Background: in a servo motor each stator tooth carries a coil of 0.4 mm wire. This part lies on the tooth's end face, guides the turns and holds the coil's two ends. Heights count from that face; x runs from the motor's axis along the tooth.

Requirements:
- Tooth 10 mm wide from x = 41 to 52.5; twelve teeth, 30° apart.
- Slot liners stand 3 mm high along both flanks; the wire must pass over them.
- Locating hole in the iron, 1.8 mm, at x = 54.1.
- Stay outside x = 39.5, where the stator's bore begins, and inside a 59 mm radius at the rear. At the front the frame leaves 58 mm, and above a height of 11.5 the front bracket's spigot leaves 56.3 mm.
- At the rear, two 1 mm pins, 9.5 mm long, at x = 54.1 and 9.5 mm either side of the tooth's middle, tips at 15.5. The winder wraps the wire round them.
- A circuit board rests on the part at 12.5, and the pins are soldered to it.
- Winding at 135 °C, varnished.
- The same part serves both ends of the stack: 480,000 a year.

Soldered pins and a 135 °C winding point to glass-filled PPS, and the shape to moulding. Everything is drawn up or down from the underside, so the mould needs no slides.

A saddle 9.8 mm wide drops between the two liners. It is 4.5 mm high: 3 mm to clear the liners and a 1.5 mm radius over which the wire bends.

Two cheeks, 12.5 mm high, keep the turns on the tooth. The inner one is 1.3 mm thick and starts at x = 39.6, just outside the bore. The outer one is 3 mm thick, to take the pins, and 24 mm wide; its corners stay within the tooth's 30° share.

The outer cheek's middle is a 14 mm crest that carries the board at 12.5. Beside it two shoulders drop to 9, so 3.5 mm of pin stays free under the board for wrapping. The pin holes are 3 mm deep and 0.01 mm tight. A peg 2 mm long enters the iron.

The part in build123d (millimetres):

```python
"""Tooth insulator. Lies on the end of the tooth along x, between the ends of two liners. Only those at the rear get pins."""

import math
from build123d import *

DRAFT = 1  # the peg's; the cheeks have 0.6
CORE_DRAFT = 2  # only a default, which this part doesn't use
TOOTH_W = 10
SHOE_BACK = 41
YOKE = 52.5
PEG_AT, PEG_HOLE = 54.1, 1.8
LINER_OVER = 3  # it stands out of the stack, so that the way from wire to iron is over 3
COIL_BEND = 1.5
SADDLE_H, SADDLE_ROOT, INSULATOR_PLAY = LINER_OVER + COIL_BEND, 0.8, 0.1
CHEEK_H, CHEEK_IN, CHEEK_OUT = 12.5, (39.6, SHOE_BACK - INSULATOR_PLAY, 16), (YOKE + INSULATOR_PLAY, 55.6, 24)  # cheeks: from, to, width
COIL_PIN_Y = 9.5
COIL_PIN_D = 1
COIL_PIN_SUNK = 3
COIL_PIN_FIT = 0.01  # all that the filled resin bears; the pin's knurled foot holds it
COIL_PIN_SEAT, CHEEK_CREST = 9, 14  # the pins stand on two shoulders of the outer cheek, beside a crest that carries the board


def lean(length, angle=CORE_DRAFT):
    return length * math.tan(math.radians(angle))


def outline(corners, plane=Plane.XY):
    """A face through corners (x, y), or (x, y, radius) where rounded."""
    with BuildSketch(plane) as face:
        with BuildLine():
            Polyline([corner[:2] for corner in corners], close=True)
        make_face()
        for x, y, *radius in corners:
            if radius:
                fillet(face.vertices().sort_by_distance((x, y, 0))[0], radius[0])
    return face.sketch


def section(corners):
    """Half the section of a round body, through corners (radius, z)."""
    return outline(corners, Plane.XZ)


def bosses(d, places, root, tip, angle=CORE_DRAFT, mode=Mode.ADD):
    """Drafted round bosses or core pins, d across at the tip."""
    with BuildPart() as boss:
        revolve(section([(0, root), (d / 2 + lean(abs(tip - root), angle), root), (d / 2, tip), (0, tip)]), Axis.Z)
    add([Pos(x, y) * boss.part for x, y in places], mode=mode)


half = TOOTH_W / 2 - INSULATOR_PLAY
with BuildPart() as insulator:
    saddle = [(-half, 0), (half, 0), (half, SADDLE_H, COIL_BEND), (-half, SADDLE_H, COIL_BEND)]
    extrude(outline(saddle, Plane.YZ.offset(CHEEK_IN[1] - 0.5)), amount=CHEEK_OUT[0] - CHEEK_IN[1] + 1)
    for start, end, width in (CHEEK_IN, CHEEK_OUT):
        with BuildSketch():
            with Locations(((start + end) / 2, 0)):
                RectangleRounded(end - start, width, 0.4)
        extrude(amount=CHEEK_H, taper=0.6)
    roots = insulator.edges().filter_by_position(Axis.Z, 0.05, SADDLE_H + 0.05).filter_by(lambda edge: edge.bounding_box().size.X < 0.1 and abs(edge.center().Y) < half + 0.1)
    fillet(roots, SADDLE_ROOT)
    for side in (-1, 1):
        shoulder = [(side * (CHEEK_CREST / 2 + 0.1), COIL_PIN_SEAT, 0.5), (side * CHEEK_OUT[2], COIL_PIN_SEAT), (side * CHEEK_OUT[2], CHEEK_H), (side * CHEEK_CREST / 2, CHEEK_H)]
        extrude(outline(shoulder, Plane.YZ.offset(PEG_AT)), amount=3, both=True, mode=Mode.SUBTRACT)
    bosses(COIL_PIN_D - COIL_PIN_FIT, [(PEG_AT, side * COIL_PIN_Y) for side in (-1, 1)], COIL_PIN_SEAT, COIL_PIN_SEAT - COIL_PIN_SUNK, 0, Mode.SUBTRACT)
    bosses(PEG_HOLE - 0.25, [(PEG_AT, 0)], 0, -2, DRAFT)

result = insulator.part
```
